If the clamp of a drone's payload works loose, this part alone must stop the payload sliding forward out of its dovetail, with 68 N at 3 g. It moves crosswise in a channel 12 mm wide and 9.5 mm deep under a flat plate. From the dovetail's centre line, the channel is closed at -30 mm and open at +69 mm, where the thumb pushes against a housing 18 mm wide and 17 mm high. The dovetail's top lies 11.5 mm below the plate and its edge at -21 mm. There it has a notch 8.2 mm wide, with its inner wall at -17 mm and its floor 15.3 mm below the plate. The channel's floor is slotted from -29 to -16 mm, 8.4 mm wide. A coil spring, 6.5 mm across and 18 mm long as fitted, pushes from the closed end towards the thumb. 1,000 a year, used with gloves.

A push has to release it, so the tooth engages the dovetail's far edge: the thumb moves it outwards, and the spring pushes it back in. The tooth is 8 x 6 mm and reaches 15 mm below the plate. With its round corners it has 43 mm2, which see 1.6 MPa at 68 N. It bites 4 mm at the dovetail's top, so 5 mm of travel clears it by 1 mm.

The bar is 11.8 mm wide and 9.25 mm high, an easy sliding fit. Its thumb pad, 20 x 14.8 mm, suits a glove and meets the housing after 5 mm, which limits the stroke. The spring sits in a 7 mm bore about 11 mm deep, nearly in line with the thumb's push, so the bar hardly tilts.

A long pocket from above takes out weight and leaves walls of about 1.5 mm. The part is milled from 6061 bar, the bore is drilled in a jig, and hard anodising protects the sliding faces.

CAD program (CadQuery, mm):

```python
"""Catch. A sprung cross bolt: its tooth drops into the dovetail's notch, and a thumb on its pad pushes it out.

x runs along the dovetail, with the channel's middle at x = 159; y runs from the dovetail's centre line towards the thumb;
z runs up, with the plate's underside at z = 69.
"""

import math
import cadquery as cq


def tan(degrees):
    return math.tan(math.radians(degrees))


HOUSING_Y = 69
CATCH_X, CATCH_HALF, CATCH_Z, CATCH_TRAVEL = 159, 5.9, (54, 59.5, 68.8), 5
CATCH_TOOTH, CATCH_PAD, CATCH_SEAT, CATCH_AXIS_Z = (-23, -17), (20, 3), -12, 64.2
CATCH_SPRING = dict(wire=0.7, outer=6.5, active_coils=10, free_length=24, fitted_length=18)


def block(x, y, z, radius):
    """A prism between pairs of limits, with round upright corners."""
    return (
        cq.Workplane("XY", origin=(sum(x) / 2, sum(y) / 2, z[0]))
        .rect(x[1] - x[0], y[1] - y[0])
        .extrude(z[1] - z[0])
        .edges("|Z")
        .fillet(radius)
    )


def blind(d, depth, seat):
    """A hole drilled along +y that ends in the drill's point."""
    return (
        cq.Workplane("XY", origin=seat)
        .polyline([(0, -0.5), (d / 2, -0.5), (d / 2, depth), (0, depth + d / 2 / tan(59))])
        .close()
        .revolve(360, (0, 0), (0, 1))
    )


CATCH_END = (CATCH_X, CATCH_TOOTH[0], CATCH_AXIS_Z)
CATCH_BORE = (CATCH_SPRING["outer"] + 0.5, CATCH_SEAT - CATCH_TOOTH[0] - 0.15)
CATCH_HOLLOW = ((CATCH_X - 4.4, CATCH_X + 4.4), (CATCH_SEAT + 5, HOUSING_Y - 2), (CATCH_Z[1] + 1.5, CATCH_Z[2]))  # lightening

(tooth, floor, top), (width, thick), neck = CATCH_Z, CATCH_PAD, HOUSING_Y + CATCH_TRAVEL

# corner reliefs
reliefs = (
    cq.Workplane("XY", origin=(CATCH_X, neck - 1.9, tooth))
    .pushPoints([(s * (CATCH_HALF + 0.3), 0) for s in (1, -1)])
    .circle(4.4 / 2)
    .extrude(top - tooth)
)

result = (
    block((CATCH_X - CATCH_HALF, CATCH_X + CATCH_HALF), (CATCH_TOOTH[0], neck + 1), (floor + 0.05, top), 1)
    .union(block((CATCH_X - width / 2, CATCH_X + width / 2), (neck, neck + thick), (tooth, top), 1))
    .cut(reliefs)
    .union(block((CATCH_X - 4, CATCH_X + 4), CATCH_TOOTH, (tooth, floor + 0.05), 2.4))
    .cut(block(*CATCH_HOLLOW, 3.5))
    .cut(blind(*CATCH_BORE, CATCH_END))
)
```
